- One long side of the frame round a transformer tank's mouth. It carries the bolted cover and its gasket.
- Datum: the inner face of the tank's side wall, the frame's top face, and mid-length.
- Side wall: its top edge is 27 mm below the top face at the rear and 44 mm below at the front. One design serves both.
- Ten M8 cover bolts, 78 mm apart, 20 mm outside the datum face. Each enters a weld nut, 14 mm across flats, with a 10.4 mm pilot.
- On the top face lie a gasket, from 1 mm inside to 9 mm outside, and a steel stop bar, from 12 to 28 mm outside.
- Cross members meet it at 45°; the mouth's corners are 350 mm from mid-length.
- Room: the cover's skirt hangs 33 mm outside and reaches 11 mm down. The core passes 10 mm inside.
- Load: 0.5 bar under the cover lifts each bolt by about 390 N.
- 1,000 a year, for outdoor use.

The frame needs a flat seat outside the tank and a leg to join the wall, which is an angle section. It is sawn from S235 angle, drilled, and welded in. Rolled angle is not stocked in 55 × 35 × 4 mm; the nearest size, 56 × 36 × 4 mm, first has 1 mm milled off each toe.

- **Seat, 35 mm wide:** it starts 4 mm inside the wall face and ends 31 mm outside. It supports the whole gasket and stop bar and clears the cover's skirt by 2 mm.
- **Leg, 55 mm deep:** the lower front wall ends 44 mm down, so 11 mm of lap is left there, and 28 mm at the rear.
- **Thickness, 4 mm:** the leg stands inside the wall and leaves 6 mm for the core to pass. A bolt's 390 N acts 20 mm from the leg. Over one 78 mm pitch that gives 390 × 20/(78 × 4²/6) = 37.5 MPa from pressure alone.
- **Holes, 10.5 mm:** they centre the weld nuts by their pilots. The skirt hides the nuts from a spanner, so they have to be fixed.
- **Ends:** 45° mitres, 700 mm apart at the mouth and 770 mm at the outer edge, keep the seat unbroken round the corners.

The model, in build123d:

```python
"""Long rim. y = 0 is the leg's inner face, 4 mm inside the tank wall's inner face; +y points out of the tank, and z = 0 is the top face."""

from build123d import *

WELD_NUT_HOLE = 10.5
TANK_L = 708
RIM_T = 4
INNER_L = TANK_L - 2 * RIM_T
RIM_W = 35
RIM_H = 55
BOLT_PITCH = 78
BOLT_OFFSET = 24
BOLTS_LONG = 10


def outline(corners, plane=Plane.XY):
    """A closed outline through corners (u, v), or (u, v, radius) where a corner is rounded."""
    with BuildSketch(plane) as sketch:
        with BuildLine():
            Polyline(*[c[:2] for c in corners], close=True)
        make_face()
        for corner in corners:
            if len(corner) == 3:
                fillet(sketch.vertices().sort_by_distance((*corner[:2], 0))[0], corner[2])
    return sketch.sketch


def row(count, pitch, middle=0):
    return [middle + (i - (count - 1) / 2) * pitch for i in range(count)]


inner_length = INNER_L
bolts = BOLTS_LONG

half = inner_length / 2
with BuildPart() as bar:
    extrude(outline([(0, 0), (RIM_W, 0), (RIM_W, -RIM_T), (RIM_T, -RIM_T), (RIM_T, -RIM_H), (0, -RIM_H)], Plane.YZ), half + RIM_W, both=True)
    extrude(outline([(-half, 0), (half, 0), (half + RIM_W, RIM_W), (-half - RIM_W, RIM_W)]), RIM_H, both=True, mode=Mode.INTERSECT)
    with Locations(*[(x, BOLT_OFFSET) for x in row(bolts, BOLT_PITCH)]):
        Hole(WELD_NUT_HOLE / 2)

result = bar.part
```
